Design the axle on which a circuit breaker's trip latch turns; the closed breaker pulls on the latch with 8.9 kN x 65/135 = 4.3 kN, and the latch must still swing freely. Two 4 mm steel plates hold the axle in 10 mm holes, their inner faces 126 mm apart; from the left inner face, the latch's hub reaches from 0.4 to 69 mm, with a needle bearing of 18 x 24 x 12 mm, without an inner ring, in each end, and its hook pulls at 63 mm. The hub must keep its place along the axle, which is pushed in from the right during assembly; 2,000 are needed a year for indoor panels.

The needles run directly on the axle, so its surface must be hard and round. I turn it from 42CrMo4, harden it by induction, and grind the running length to 17.98 mm and both journals to 9.94 mm.

The hook pulls midway between the plates, which is the worst place for bending: 4,300 x 130 / 4 = 140 N m, or 245 MPa in the 18 mm section. The journals see little bending, since their shoulders end 0.4 mm from the plates. Each bears on its plate with 2,150 / (4 x 9.94) = 54 MPa.

To the right of the hub the axle thickens to 22 mm. That shoulder and the left plate hold the latch in line to within 1.2 mm: 0.4 mm at each end of the hub, and 0.4 mm that the axle itself can shift toward the right plate. No separate spacer is needed. A 0.6 mm fillet eases the step.

The left end tapers by 1 mm in diameter over 1.5 mm, so that it enters the needles without catching them. The axle is blackened, which adds almost nothing to the ground sizes.

The model, in build123d:

```python
"""Trip axle, along x. The left plate's inner face lies at x = -56."""

from build123d import *

DOOR_X = 7
BUTTON_X = (DOOR_X - 50, DOOR_X + 50)
LATCH_W = 12
NEEDLES = (18, 24, 12)
TRIP_AXLE_D = NEEDLES[0] - 0.02
AXLE_JOURNAL_D = 9.94
MECH_X = {-1: BUTTON_X[0] - 13, 1: BUTTON_X[1] + 13}  # inner faces of the mechanism plates
ROCKER_X = 7
LATCH_HUB_X = (MECH_X[-1] + 0.4, ROCKER_X + LATCH_W / 2)


def outline(corners):
    """A polygon; a third number rounds that corner."""
    with BuildSketch(mode=Mode.PRIVATE) as sketch:
        with BuildLine():
            Polyline([c[:2] for c in corners], close=True)
        make_face()
        for u, v, radius in (c for c in corners if len(c) == 3):
            fillet(sketch.vertices().sort_by_distance((u, v, 0))[0], radius)
    return sketch.sketch


def turned(axis, profile, mode=Mode.ADD):
    """Revolves a profile of (radius, place along the axis)."""
    plane, line = {"x": (Plane.YX, Axis.X), "y": (Plane.XY, Axis.Y), "z": (Plane.XZ, Axis.Z)}[axis]
    revolve(plane * outline(profile), line, mode=mode)


def between_plates(left_r, right_r, *steps, stub=6):
    """A shaft with a journal in each mechanism plate; steps: its profile between the two shoulders."""
    r, left, right = AXLE_JOURNAL_D / 2, MECH_X[-1] + 0.4, MECH_X[1] - 0.4
    turned("x", [(0, left - stub), (r, left - stub), (r, left, 0.5), (left_r, left), *steps, (right_r, right), (r, right, 0.5), (r, right + 6), (0, right + 6)])


r, shoulder = TRIP_AXLE_D / 2, LATCH_HUB_X[1] + 0.4
with BuildPart() as axle:
    between_plates(r - 0.5, r + 2, (r, LATCH_HUB_X[0] + 1.5), (r, shoulder, 0.6), (r + 2, shoulder))

result = axle.part
```
